The cup carries a mower's blade motor and slides up and down to set the cut. Datum: disc axis at ground level, deck at its highest; y to the rear, mm.
- Motor: Ø60 × 65, shaft down, face at z 90; pilot Ø26, four M4 screws at radius 22 on the axes. It needs a seal.
- Two upright rods Ø8 at x ±74, with flanged bushes 12 × 8, flange 2. Sleeve ends at z 142 and 208. The rod at x 74 is located; the other has 0.4 of play either way along x.
- Lift nut at y 70: flange 22 × 10.2 across flats, 3.5 thick, top at z 183. The cup rests on it, keeps it from turning, and may rise 40 off it.
- Bellows: cuff Ø90, 9 high, top at z 168.4. The tub's opening round the cup is Ø94.
- Blade shield below, at z 87: screws at (±26, ±26).
- Magnet 6 × 3 at (−52, 34), top at z 189.
- Upward push on the deck up to 162 from the axis, at the corners (±138, ±85). Wet below, dry above.

A push far off the axis tries to cock the cup on its rods, so the guide has to be long. The sleeves put the bushes 62 mm apart between centres. The rod at x −74 floats along x, so only the other rod keeps the cup from tilting that way, and a push at the far corner acts 228 mm from it. Sintered bronze bushes, with a friction of 0.15, would give 2 × 0.15 × 228 / 62 = 1.10. Above 1, the cup jams, and wouldn't ride up when a hump lifts that corner. So the bushes are PTFE-lined, with a friction of 0.1 at most, which gives 2 × 0.1 × 228 / 62 = 0.74. The usual wrapped ones for an 8 mm rod are only 10 across, with a flange of 1, so these are made to order at 12 × 8 with a flange of 2.

PBT-GF30 takes up little water, so the bush seats stay in line while one side is wet. It is moulded in one piece: a 3 mm cup of Ø88 at the floor, opening slightly upward for draft, and a flange with a raised edge that links both sleeves and the nut.

The motor stands on the cup's floor, over an O-ring groove, so water can't follow its screws inside. A small collar under the flange gives the bellows a stop and its tie a seat.

The nut sits in a channel 11.6 mm wide at its mouth, which holds its flats. The channel runs on for 40 mm below the nut's flange and is open at the bottom, so the deck can ride up over a hump and drop back. A 3 mm roof with a 9 mm hole for the screw rests on the nut.

The part in build123d (millimetres):

```python
"""Motor cup."""

from build123d import *

WALL = 3
DRAFT = 1
PILOT_4 = 3.1
CLEAR_4 = 4.5
CORD_GROOVE = 1.15
BOND = 0.1
COLLAR_R = 47
CUT_HIGH = 60
CUT_LOW = 20
CUP_R, CUP_Z, CUP_TOP = 44, 87, 170
CUFF_STOP = 1.6
BELLOWS_T = 1
CUFF_R = (COLLAR_R + WALL - 0.3, CUP_R + 1.1)
TIE_R = [r + BELLOWS_T - 0.1 for r in CUFF_R]
ROD_X = 74
SLEEVE_Z = (142, 208)
BUSH_D = 12  # PTFE-lined bushes, with a friction of 0.1 at most: at 0.15 the cup would jam
BUSH_L = 8
BUSH_FLANGE = 2
LEAD_Y = 70
NUT_D = 22
NUT_FLATS = 10.2
NUT_FLANGE = 3.5
NUT_SEAT_Z = 183
FLOAT = CUT_HIGH - CUT_LOW  # the carriage only rests on the nut, and rides up off it over a hump
NUT_WAY_Z = NUT_SEAT_Z - NUT_FLANGE - FLOAT
TOWER_TOP = 194
HOME = (-52, 34)
HOME_Z = TOWER_TOP - WALL - 2
HOME_MAGNET_SIZE = (6, 3)
BLADE_MOTOR_PILOT = 26
BLADE_MOTOR_RING = 52
BLADE_MOTOR_SCREWS = [(22, 0), (0, 22), (-22, 0), (0, -22)]
SHIELD_SCREWS = [(side * 26, end * 26) for side in (1, -1) for end in (1, -1)]


def rounded(w, l, r, x=0, y=0):
    with BuildSketch() as sketch:
        with Locations((x, y)):
            RectangleRounded(w, l, r) if r else Rectangle(w, l)
    return sketch.sketch


def circles(spots, d):
    with BuildSketch() as sketch:
        with Locations(*spots):
            Circle(d / 2)
    return sketch.sketch


def outline(corners):
    """A polygon of (u, v) or (u, v, radius)."""
    with BuildSketch() as sketch:
        make_face(Wire.make_polygon([c[:2] for c in corners]).edges())
        for c in corners:
            if c[2:] and c[2]:
                fillet(sketch.vertices().sort_by_distance(c[:2])[0], c[2])
    face = sketch.face()
    return face if face.normal_at().Z > 0 else -face


def grown(sketch, by):
    return Face(sketch.face().outer_wire().offset_2d(by))


def prism(sketch, z0, z1, draft=0, plane=Plane.XY):
    """The sketch stands at z0 and runs to z1, narrowing by the draft."""
    solids = []
    for face in sketch.faces():
        face = face if face.normal_at().Z > 0 else -face
        solid = Solid.extrude_taper(face, (0, 0, abs(z1 - z0)), draft) if draft else Solid.extrude(face, (0, 0, abs(z1 - z0)))
        solids.append((solid if z1 > z0 else solid.mirror(Plane.XY)).moved(plane.location * Pos(0, 0, z0)))
    return solids[0] if len(solids) == 1 else Compound(solids)


def pad(sketch, z0, z1, draft=0, plane=Plane.XY, edge=0, mode=Mode.ADD):
    """Extrudes with draft; edge rounds the far end."""
    solid = prism(sketch, z0, z1, draft, plane)
    if edge:
        ends = [s.faces().sort_by(Axis(plane.origin, plane.z_dir))[-1 if z1 > z0 else 0] for s in solid.solids()]
        solid = Compound([s.fillet(edge, end.edges()) for s, end in zip(solid.solids(), ends)])
    add(solid.solids(), mode=mode)


def pocket(sketch, z0, z1, draft=0, plane=Plane.XY, edge=0):
    pad(sketch, z0, z1, draft, plane, edge, Mode.SUBTRACT)


def pilots(spots, d, z0, z1, plane=Plane.XY):
    """Cored holes for thread-forming screws: drafted from z0, and d across at half their depth."""
    pocket(circles(spots, d + 0.01 * abs(z1 - z0)), z0, z1, 0.6, plane)


def spun(profile):
    """A profile of (r, z) or (r, z, radius) revolved about Z."""
    return Solid.revolve(Plane.XZ * outline(profile), 360, Axis.Z)


def carriage_outline():
    return outline([(-ROD_X - 14, -2, 12), (-32, -CUP_R - 8, 30), (32, -CUP_R - 8, 30), (ROD_X + 14, -2, 12), (16, LEAD_Y + 15, 14), (-16, LEAD_Y + 15, 14)])


def nut_way():
    """The channel in which the nut slides without turning, up to the seat that rests on it."""
    return prism(rounded(NUT_D + 1.6, NUT_FLATS + 1.4, 0, y=LEAD_Y), NUT_WAY_Z, NUT_SEAT_Z, 0.5)


floor, top, rods = CUP_Z + WALL, CUP_TOP + WALL, [(-ROD_X, 0), (ROD_X, 0)]
with BuildPart() as cup:
    pad(carriage_outline(), CUP_TOP, top + 4, DRAFT)
    pocket(grown(carriage_outline(), -2.3), top + 4, top, DRAFT)
    add(spun([(0, CUP_Z), (CUP_R, CUP_Z, 4), (CUP_R + 1.4, CUP_TOP + 1), (0, CUP_TOP + 1)]))
    pad(circles([(0, 0)], 2 * TIE_R[1]), CUP_TOP, CUP_TOP - CUFF_STOP)  # the bellows butts on this collar, and its tie seats on it
    add(spun([(0, floor), (CUP_R - WALL, floor, 1), (CUP_R + 1.4 - WALL, top, 2), (CUP_R + 2, top), (CUP_R + 2, top + 1), (0, top + 1)]), mode=Mode.SUBTRACT)
    for end in SLEEVE_Z:
        pad(circles(rods, BUSH_D + 5.4), CUP_TOP, end, 0.6)
    pad(circles([HOME], 10), CUP_TOP + 1, HOME_Z, DRAFT)
    pad(rounded(NUT_D + 7, NUT_FLATS + 7, 3, y=LEAD_Y), CUP_TOP + 1, NUT_SEAT_Z + WALL, DRAFT)
    pad(rounded(NUT_D + 7.4, NUT_FLATS + 3, 1, y=LEAD_Y + 2), CUP_TOP + 1, NUT_WAY_Z, 0.5)  # open toward the bellows
    add(nut_way(), mode=Mode.SUBTRACT)
    pad(circles(SHIELD_SCREWS, 9.6), floor - 1, floor + 12, DRAFT)
    for end, way in zip(SLEEVE_Z, (1, -1)):
        pocket(circles(rods, BUSH_D - 0.3), end, CUP_TOP, 0.6)
        pocket(circles(rods, BUSH_D + BOND), end, end + way * (BUSH_L - BUSH_FLANGE + 0.3))
    pocket(circles([HOME], HOME_MAGNET_SIZE[0] + BOND), HOME_Z, HOME_Z - HOME_MAGNET_SIZE[1])
    pocket(circles([HOME], 5), CUP_TOP, HOME_Z - 5, DRAFT)
    pilots(SHIELD_SCREWS, PILOT_4, CUP_Z, floor + 9)
    pocket(circles([(0, 0)], BLADE_MOTOR_PILOT + 0.2), CUP_Z, floor)
    pocket(circles(BLADE_MOTOR_SCREWS, CLEAR_4), CUP_Z, floor)
    add(spun([(BLADE_MOTOR_RING / 2 - 0.2, floor - CORD_GROOVE), (BLADE_MOTOR_RING / 2 + 1.9, floor - CORD_GROOVE), (BLADE_MOTOR_RING / 2 + 1.9, floor),
              (BLADE_MOTOR_RING / 2 - 0.2, floor)]), mode=Mode.SUBTRACT)
    pocket(circles([(0, LEAD_Y)], 9), NUT_SEAT_Z, NUT_SEAT_Z + WALL)

result = cup.part
```
